We need the bottom plate of a quadcopter's hub, 1,000 a year. Datum is the hub's centre, x to the sides, y fore and aft.

Four arms lie on it at 45 degrees to x and y, each with M3 holes at radius 50 and 67, 10 either side of its axis. Each lifts 9 N at radius 225. The arm roots have 4.5 mm wire slots on their axes, ending at radius 64. A matching plate covers the arms, with a 73 mm square window in its middle.

Below, battery posts with M3 threads stand at (±21, ±26). Two leg sockets have M2.5 screw positions at x = ±33 and ±58 and 4.1 mm locating pegs at x = ±44.5, all at y = ±13.5. A socket must come off with the hub closed. A board bolts on top on a 30.5 mm square, M3. Landings bring 44 N. It gets wet.

The plate takes the inner end of each arm's moment: 9 × 158/17 = 84 N pushing down at the inner screws. It is routed from 2 mm woven carbon plate, light and stiff, as a 125 mm square with corners cut by 21. That leaves 6.5 mm from the outer screw row to the edge.

The middle stays closed to carry the board. Holes are 3.2 for M3 and 2.7 for the sockets' inner M2.5 screws, which are reached through the opening above. The sockets' outer screws lie under the cover, in a gap as high as the 5 mm arms, where a loose nut could be held only with a thin spanner from the side. Those holes are 4.2, for knurled nuts pressed into the laminate, and so are the arms' outer holes. The pegs use the same 4.2 size, so one drill serves all three. Four slots 4.5 wide, from radius 48 to 64, continue the wire slots of the arms.

The part in FreeCAD (millimetres):

```python
"""Lower plate."""

import FreeCAD as App
import Part
from FreeCAD import Vector

PRESS_NUT_HOLE = 4.2
M3_HOLE = 3.2
M25_HOLE = 2.7
ARM_ANGLES = (45, 135, 225, 315)
INNER_SCREW_R, OUTER_SCREW_R, ROOT_SCREW_SPAN = 50, 67, 20
WIRE_SLOT_W, WIRE_SLOT_END_R = 4.5, 64  # the motor wires pass both plates and the arm root
PLATE_T = 2
HUB_W, HUB_CUT, HUB_RADIUS = 125, 21, 2
LOWER_SLOT_START_R = 48
BOARD_PITCH = 30.5  # flight controller and distribution board pattern, M3
POST_PITCH = (42, 52)
LEG_TOP_X = 44.5
INNER_ROW, OUTER_ROW, FLANGE_SPAN = -11.5, 13.5, 27


def on_arm(along, across, angle):
    """A point of the arm that stands at this angle, from the middle of the hub."""
    return App.Rotation(Vector(0, 0, 1), angle).multVec(Vector(along, across, 0))


def grid(pitch):
    return [Vector(i * pitch[0] / 2, j * pitch[1] / 2, 0) for i in (1, -1) for j in (1, -1)]


def root_screws(radius):
    return [on_arm(radius, side * ROOT_SCREW_SPAN / 2, angle) for angle in ARM_ANGLES for side in (1, -1)]


INNER_SCREWS, OUTER_SCREWS = root_screws(INNER_SCREW_R), root_screws(OUTER_SCREW_R)
POSTS = grid(POST_PITCH)
FLANGE_INNER, FLANGE_OUTER, FLANGE_PEGS = [grid((2 * (LEG_TOP_X + row), FLANGE_SPAN)) for row in (INNER_ROW, OUTER_ROW, 0)]


def upright_edges(shape):
    return [e for e in shape.Edges if e.BoundBox.ZLength > PLATE_T / 2]


def octagon(width, cut, radius):
    body = Part.makeBox(width, width, PLATE_T, Vector(-width / 2, -width / 2, 0))
    body = body.makeChamfer(cut, upright_edges(body))
    return body.makeFillet(radius, upright_edges(body))


def wire_slot(angle):
    r = WIRE_SLOT_W / 2
    start, end = LOWER_SLOT_START_R + r, WIRE_SLOT_END_R - r
    a, b = on_arm(start, -r, angle), on_arm(end, -r, angle)
    c, d = on_arm(end, r, angle), on_arm(start, r, angle)
    outline = Part.Wire([
        Part.LineSegment(a, b).toShape(),
        Part.Arc(b, on_arm(WIRE_SLOT_END_R, 0, angle), c).toShape(),
        Part.LineSegment(c, d).toShape(),
        Part.Arc(d, on_arm(LOWER_SLOT_START_R, 0, angle), a).toShape(),
    ])
    return Part.Face(outline).extrude(Vector(0, 0, PLATE_T))


def holes(points, diameter):
    return [Part.makeCylinder(diameter / 2, PLATE_T, point) for point in points]


plate = octagon(HUB_W, HUB_CUT, HUB_RADIUS)
cutters = [wire_slot(angle) for angle in ARM_ANGLES]
cutters += holes(INNER_SCREWS + POSTS + grid((BOARD_PITCH, BOARD_PITCH)), M3_HOLE)
cutters += holes(FLANGE_INNER, M25_HOLE)
cutters += holes(OUTER_SCREWS + FLANGE_OUTER + FLANGE_PEGS, PRESS_NUT_HOLE)

result = plate.cut(cutters)
Part.show(result)
```
